Two ears form the fork on which a powered prosthetic arm lifts, so four are needed a year. They stand in a pocket, 8 mm deep and 40.4 mm wide, in a round carrier; the arm's housing, 26 mm wide, swings between them. Distances are out from the pocket's floor, and down from the carrier's centre.

The 12 mm lift axle sits at 40 out, 16 down, and must be held from sliding. A 4 mm pin at 36.8 out, 4.1 down, passes through both ears and keeps a gear wheel from turning. Two M4 screws come up through the floor at 2 and 12 down. The drive's peak torque is 22 N m about the axle. A 2.5 mm elastic cord bends over each ear's upper edge and outer end while the arm hangs, and leads inward to an anchor on the arm, 8.6 mm from the fork's middle. Indoor use, with sweat.

The drive's torque reaches the carrier through these two plates. On the 4 mm pin, 12.3 mm from the axle, 22 N m is 1.79 kN, or 895 N for each ear.

I mill the ear from 7075-T6 plate and anodise it. At 7 mm thick its outer face bears on the pocket's side, and 0.2 mm remains beside the housing. The pin then presses with 895 / (4 x 7) = 32 MPa. Where the ear leaves the carrier it is about 22 mm wide, and 11 N m bends it with only about 19 MPa, so stiffness and room for the screws set this width rather than strength.

The head leans over to follow the axle, with at least 3.6 mm of metal round the bore, and 2.6 mm at the faces, where the edges are rounded. An M4 set screw through the outer end locks the axle. The corners there have 8 mm radii, which give the cord a gentle bend. But the cord also pulls inward, onto the ear's inner edge 13.2 mm from the fork's middle, and a sharp edge there would fray it. The two ears are alike, so the inner edge is on one face in the first and on the other face in the second. The edges of both faces are therefore rounded to 1 mm, all round but at the foot. On the outer end this leaves 0.5 mm of flat on each side of the set screw's thread. Both foot screws have 10.5 mm of thread.

CAD program (OpenSCAD, mm):

```openscad
// Pivot ear. x runs through its thickness, y up from the carrier's centre and z outward, with the pocket's floor at z = 24.5.

$fn = 96;
eps = 0.01;

PITCH = 0.7;  // M4
LOCK_FACE = 21.5;
LIFT_Y = -16;
LIFT_Z = 64.5;
CARRIER_FLOOR = LOCK_FACE + 3;
EAR_T = 7;
EAR_SCREWS = [-12, -2];
LIFT_PIN_R = 12.3;
LIFT_PIN_ANGLE = 75;
EAR_TOP = LIFT_Z + 11;
LIFT_PIN = LIFT_PIN_R * [cos(LIFT_PIN_ANGLE), sin(LIFT_PIN_ANGLE)];
EAR_PIN = [LIFT_Y + LIFT_PIN[1], LIFT_Z - LIFT_PIN[0]];
// y, z and the corner's radius; the first two are the foot
EAR = [
    [-19, CARRIER_FLOOR],
    [3.5, CARRIER_FLOOR],
    [3.5, 35, 10],
    [1, LIFT_Z, 8],
    [LIFT_Y + 6, EAR_TOP, 8],
    [-28.5, EAR_TOP, 8],
    [-19, 35, 10]
];
EDGE_R = 1;

// The outward normal of the edge from a to b, in an anticlockwise outline.
function normal(a, b) =
    let (d = [b[0] - a[0], b[1] - a[1]])
    [d[1], -d[0]] / norm(d);

// A rounded corner's arc, as pairs of a point and its outward normal.
function arc(before, corner, after) =
    let (
        n0 = normal(before, corner),
        n1 = normal(corner, after),
        turn = atan2(cross(n0, n1), n0 * n1),
        r = sign(turn) * corner[2],
        centre = [corner[0], corner[1]] - r * (n0 + n1) / (1 + n0 * n1),
        start = atan2(n0[1], n0[0]),
        steps = ceil(abs(turn) * $fn / 360)
    )
    [for (i = [0 : steps])
        let (a = start + turn * i / steps, n = [cos(a), sin(a)])
        [centre + r * n, n]];

// The ear's plate, with its edges rounded by r.
module plate(r) {
    rim = [
        [EAR[0], [-1, 0]],
        [EAR[1], [1, 0]],
        for (i = [2 : len(EAR) - 1])
            each arc(EAR[i - 1], EAR[i], EAR[(i + 1) % len(EAR)])
    ];
    quarter = $fn / 4;
    // x and inset of each layer
    layers = [
        for (side = [-1, 1], i = [0 : quarter])
            let (a = 90 * i / quarter + (side > 0 ? 90 : 0))
            [side * (EAR_T / 2 - r) - r * cos(a), r - r * sin(a)]
    ];
    n = len(rim);
    last = len(layers) - 1;

    polyhedron(
        points = [
            for (layer = layers, p = rim)
                let (q = p[0] - layer[1] * p[1])
                [layer[0], q[0], q[1]]
        ],
        faces = [
            [for (k = [0 : n - 1]) k],
            [for (k = [n - 1 : -1 : 0]) last * n + k],
            for (i = [0 : last - 1], k = [0 : n - 1])
                let (next = (k + 1) % n)
                [i * n + next, i * n + k, (i + 1) * n + k, (i + 1) * n + next]
        ],
        convexity = 4
    );
}

// A hole through the ear's thickness at y, z.
module reamed(d, spot) {
    translate([0, spot[0], spot[1]])
        rotate([0, 90, 0])
            cylinder(d = d, h = EAR_T + 2 * eps, center = true);
}

// A blind thread, up from z = 0. Its core runs two pitches deeper.
module tapped(d, depth, pitch) {
    translate([0, 0, -eps]) {
        cylinder(d = d, h = depth + eps);
        cylinder(d = d - pitch, h = depth + 2 * pitch + eps);
    }
}

difference() {
    plate(EDGE_R);  // both faces, all round but at the foot, so the elastic cord doesn't fray
    reamed(12, [LIFT_Y, LIFT_Z]);
    reamed(4, EAR_PIN);
    // from the top into the lift's bore
    translate([0, LIFT_Y, EAR_TOP - 5.5])
        cylinder(d = 4, h = 5.5 + eps);
    for (y = EAR_SCREWS)
        translate([0, y, CARRIER_FLOOR])
            tapped(4, 10.5, PITCH);
}
```
